This fork joins a servo-driven pivot to the rest of a link, in a desktop arm's upper arm and forearm.

Requirements, with the pivot axis as datum:
- One side is screwed to a 22 mm horn with four M2 threads on a 16 mm circle.
- The other side turns on a 7.7 mm sleeve. Horn face and the washer round the sleeve are 40.8 mm apart.
- The link's next piece, 25 × 38 mm, lies 53.5 mm from the pivot, held by four M2 screws at ±8 mm both ways. Two jig pins locate it at ±8 mm on the centre line.
- The joint swings up to 140° each way. The neighbouring link's corner then comes to about 23 mm from this link's centre line, 52 mm out.
- A lead with a 9.4 × 3.9 mm plug passes out through the sleeve side.
- Load: 1.5 N m through the horn.
- Indoors; 2,000 pieces a year.

A U of 1.5 mm aluminium sheet does the whole job in one piece, cut by laser and folded. 5052-H32 takes an inner bend radius equal to its thickness. A press brake's V-die needs a leg of about 6 mm in this sheet, more than the web's 4.5 mm lips have, and a straight punch would hit the first cheek while it folds the second. So lips and cheeks are wiped down over a block in a simple press tool. Tumbling rounds the edges that the lead touches, and the part is then anodised.

The cheeks are 41.5 mm apart, which leaves 0.7 mm to slip the fork over servo and washer. Their ends are rounded to 11 mm, to match the horn. An 8 mm hole runs on the 7.7 mm sleeve.

All the torque goes through the horn-side cheek. It twists the web's end beside that cheek with up to 3 × 1,500 / (25 × 1.5²) = 80 MPa in shear, where the sheet yields at roughly 100. A 10 × 6 mm window passes the plug whole.

The web has two lips, 4.5 mm deep, which stiffen it between the cheeks. They reach 16 mm from the centre line, so the neighbouring link clears them by about 7 mm at 140°. The web's holes follow an 8 mm grid that includes the screws and jig pins.

CAD program (CadQuery, mm):

```python
"""Long bracket."""

import math
import cadquery as cq

M2_HOLE = 2.2
GRID = 8  # hole pitch of the whole kit
SHEET_T, BEND_R = 1.5, 1.5
BRACKET_W = 25
BRACKET_GAP = 41.5
LONG_REACH = 53.5
CHEEK_R, CHEEK_TAPER, PIVOT_D = 11, 12, 8
CHEEK_ROWS, CHEEK_PITCH = 16, 15
WINDOW_W, WINDOW_L, WINDOW_FROM_WEB = 10, 6, 8
LIP_SPAN, LIP_L, LIP_H = 32, 37, 4.5
WEB_WAY_W, WEB_WAY_L = 8, 11
WEB_HOLES = [(x, k * GRID) for x in (-GRID, GRID) for k in range(-2, 3)] + [(0, -GRID), (0, GRID)]
CHEEK_OUT = BRACKET_GAP / 2 + SHEET_T


def cheek_prism(reach):
    """The side view of both cheeks, with their holes, across the bracket; the pivot is the origin."""
    half, top = BRACKET_W / 2, reach - SHEET_T - BEND_R
    lean = math.atan2(CHEEK_TAPER, half) - math.acos(CHEEK_R / math.hypot(half, CHEEK_TAPER))
    x, y = CHEEK_R * math.cos(lean), CHEEK_R * math.sin(lean)
    rows = int((top - CHEEK_ROWS) // CHEEK_PITCH) + 1
    prism = (
        cq.Workplane("XZ")
        .moveTo(x, y)
        .lineTo(half, CHEEK_TAPER)
        .lineTo(half, reach)
        .lineTo(-half, reach)
        .lineTo(-half, CHEEK_TAPER)
        .lineTo(-x, y)
        .threePointArc((0, -CHEEK_R), (x, y))
        .close()
        .pushPoints([(0, 0)])
        .circle(PIVOT_D / 2)
        .polarArray(GRID, 0, 360, 8)
        .circle(M2_HOLE / 2)
        .pushPoints([(side * GRID, CHEEK_ROWS + k * CHEEK_PITCH) for k in range(rows) for side in (-1, 1)])
        .circle(M2_HOLE / 2)
        .extrude(CHEEK_OUT, both=True)
    )
    # cable window
    window = (
        cq.Workplane("XZ")
        .center(0, reach - WINDOW_FROM_WEB)
        .rect(WINDOW_W, WINDOW_L)
        .extrude(CHEEK_OUT + 1, both=True)
        .edges("|Y")
        .fillet(0.8)
    )
    return prism.cut(window)


def channel(plane, span, top, depth, length):
    """A sheet bent down on both sides."""
    x, bottom, outer_r = span / 2, top - depth, BEND_R + SHEET_T
    return (
        cq.Workplane(plane)
        .moveTo(-x, bottom)
        .lineTo(-x, top - outer_r)
        .tangentArcPoint((outer_r, outer_r))
        .lineTo(x - outer_r, top)
        .tangentArcPoint((outer_r, -outer_r))
        .lineTo(x, bottom)
        .lineTo(x - SHEET_T, bottom)
        .lineTo(x - SHEET_T, top - outer_r)
        .tangentArcPoint((-BEND_R, BEND_R))
        .lineTo(-x + outer_r, top - SHEET_T)
        .tangentArcPoint((-BEND_R, -BEND_R))
        .lineTo(-x + SHEET_T, bottom)
        .close()
        .extrude(length / 2, both=True)
    )


reach = LONG_REACH

cheeks = channel("YZ", 2 * CHEEK_OUT, reach, reach + CHEEK_R + 1, BRACKET_W).intersect(cheek_prism(reach))
lips = channel("XZ", LIP_SPAN, reach, LIP_H, LIP_L)

web = cq.Workplane("XY", origin=(0, 0, reach))
web_way = web.rect(WEB_WAY_W, WEB_WAY_L).extrude(-SHEET_T).edges("|Z").fillet(2)
web_holes = web.pushPoints(WEB_HOLES).circle(M2_HOLE / 2).extrude(-SHEET_T)

result = cheeks.union(lips).cut(web_way).cut(web_holes)
```
